The controls of a massage robot sit behind its column, and this housing encloses them from the front half back to a separate rear cover. 200 a year; wiped with disinfectant.

x runs rearward from the cart's middle, heights from the floor. The rear cover's edge is 216 wide at mid-height; the cover's draft of 1.5 degrees narrows it to 212 at the foot and 213 at the top. It runs from 265 to 866 high. It curves: x 268 at the foot, 188 at mid-height, 246 at the top. The two are bonded over straps inside.

In front, a black U-shaped panel, 171 wide outside, laps 10 mm inside this housing. Within stands a steel carrier 160 wide, at x 190 to 196, 375 to 837 high.

The column's head swells to 228 wide near 850 high and reaches x 131; keep off it. An emergency stop in a 22.5 mm hole sits on the roof at x 207, 25 to one side. A bracket below takes its blows.

This is a large, thin, curved shell in modest numbers, so I vacuum-form it in ABS, 2.5 mm thick, over a raised tool, and paint it.

It forms as a tub with its mouth to the rear. The section is 176 wide at the front edge, 182 at a crease behind it, and up to 216 at the seam. That flare lets the tub come off the tool, and the crease stiffens the sides. The tub's floor and rim are then routed away, which leaves a band open at both ends: the front for the black panel, the rear for the cover.

At 176 outside, the front is 171 inside, which fits the panel. Further back, beside the carrier, about 8 mm is left on each side.

The column's head would run into the roof, so an oval of 266 x 228 is routed out of it on a slant. The cut ends at x 145 in the middle, which leaves a slot of about 14 mm behind the column. It is open from above and the roof slopes down to it, so without a seal disinfectant runs in on the wiring. I therefore glue a lip of soft EPDM rubber, 1.5 mm thick, under the routed edge. It reaches 20 mm past the edge, so about 6 mm lies against the column in the middle, and more towards the sides. It is cut from flat sheet to the oval's curve, where a straight edge strip would pucker. The housing goes on from behind and a little above, so the column turns the lip up. The edge falls about 20 mm from its middle to the roof's corners, and the lip goes on round them and down to the black panel, so the liquid runs off outside. The stop's hole is drilled last. The thin roof only has to seal round the button, since the bracket takes the blow.

The part in CadQuery (millimetres):

```python
"""Rear module."""

import math
import cadquery as cq

HOOD_WALL = 2.5
COLUMN_X = 8
MODULE_FRONT = (88, 22, [(280, 211), (308, 204), (336, 173), (373, 129), (427, 92), (511, 76), (610, 74), (750, 80), (820, 90)])
MODULE_FLUTE = (91, 24, [(275, 238), (308, 236), (350, 216), (394, 181), (454, 149), (540, 134), (642, 135), (725, 146), (848, 168)])
MODULE_SEAM = (108, 28, [(263, 268), (300, 268), (328, 260), (375, 233), (439, 204), (516, 188), (617, 188), (728, 204), (810, 222), (868, 246)])
MODULE_DRAFT = 1.5
MODULE_TOP_CORNER = 16
MODULE_NOTCH, MODULE_NOTCH_Z, MODULE_NOTCH_LEAN = (133, 114), 830, 25  # half axes, height and lean of the cut-out that hugs the column; a rubber lip glued under its edge closes the slot between them
STOP_Y = 25


def along(rows, z):
    """The value at z of a smooth curve through rows (z, value)."""
    pairs = [(rows[max(k - 1, 0)], rows[min(k + 1, len(rows) - 1)]) for k in range(len(rows))]
    slopes = [(b[1] - a[1]) / (b[0] - a[0]) for a, b in pairs]
    k = max([0] + [k for k in range(len(rows) - 1) if rows[k][0] <= z])
    (z0, a), (z1, b) = rows[k : k + 2]
    t, step = (z - z0) / (z1 - z0), z1 - z0
    return a + t * t * (3 - 2 * t) * (b - a) + step * t * (1 - t) * ((1 - t) * slopes[k] - t * slopes[k + 1])


def cover_draft(x):
    return (x - min(x for _, x in MODULE_SEAM[2])) * math.tan(math.radians(MODULE_DRAFT))


def module_runs(loop, inset=0):
    """Points on the four corners and sides of a rounded rectangle, seen from behind, that follows its curve seen from the side."""
    half, corner, rows = loop
    top, low, high = MODULE_TOP_CORNER, rows[0][0], rows[-1][0]
    arcs = [cq.Vector(half - top, high - top, top), cq.Vector(top - half, high - top, top), cq.Vector(corner - half, low + corner, corner), cq.Vector(half - corner, low + corner, corner)]  # y, z, radius

    def at(arc, degrees):
        (y, z, radius), c, s = arc.toTuple(), math.cos(math.radians(degrees)), math.sin(math.radians(degrees))
        r = radius - inset - (cover_draft(along(rows, z + radius * s)) if loop is MODULE_SEAM else 0)
        return cq.Vector(along(rows, z + r * s), y + r * c, z + r * s)

    runs = []
    for k, (arc, following) in enumerate(zip(arcs, arcs[1:] + arcs[:1])):
        count = 160 if k % 2 else 2
        runs.append([at(arc, 90 * k + 10 * i) for i in range(10)])
        runs.append([at(arc + (following - arc) * (i / count), 90 * k + 90) for i in range(count + 1)])
    return runs


def ruled(loops):
    """The faces that are ruled from each loop of runs to the next."""
    edges = [[cq.Edge.makeSpline(run, parameters=list(range(len(run)))) for run in loop] for loop in loops]
    return [cq.Face.makeRuledSurface(a, b) for one, other in zip(edges, edges[1:]) for a, b in zip(one, other)]


def module_loops(wall=0):
    return [module_runs(loop, wall * slant) for loop, slant in ((MODULE_FRONT, 1), (MODULE_FLUTE, 1.08), (MODULE_SEAM, 1.07))]


def stop_place(wall=0):
    """The stop button's place on the rear module's roof, STOP_Y to the side of its middle."""
    front, rear = [loop[1][1] for loop in module_loops(wall)[1:]]
    return cq.Plane((front + rear) * 0.5 + cq.Vector(0, STOP_Y, 0), xDir=rear - front, normal=(rear - front).cross(cq.Vector(0, 1, 0)))


outer, inner = module_loops(), module_loops(HOOD_WALL)
shell = cq.Shell.makeShell(ruled(outer + inner[::-1] + outer[:1]))
module = cq.Workplane(obj=cq.Solid.makeSolid(shell).fix())

ellipse = cq.Workplane("XY", origin=(COLUMN_X, 0, MODULE_NOTCH_Z)).ellipse(*MODULE_NOTCH).val()
lean = math.radians(MODULE_NOTCH_LEAN)
reach = cq.Vector(math.sin(lean), 0, math.cos(lean)) * 60
notch = cq.Workplane("XY").newObject([cq.Solid.extrudeLinear(ellipse, [], way) for way in (reach, reach * -1)])

stop_hole = cq.Workplane(stop_place()).workplane(offset=0.5).circle(22.5 / 2).extrude(-(HOOD_WALL + 1))

result = module.cut(notch).cut(stop_hole)
```
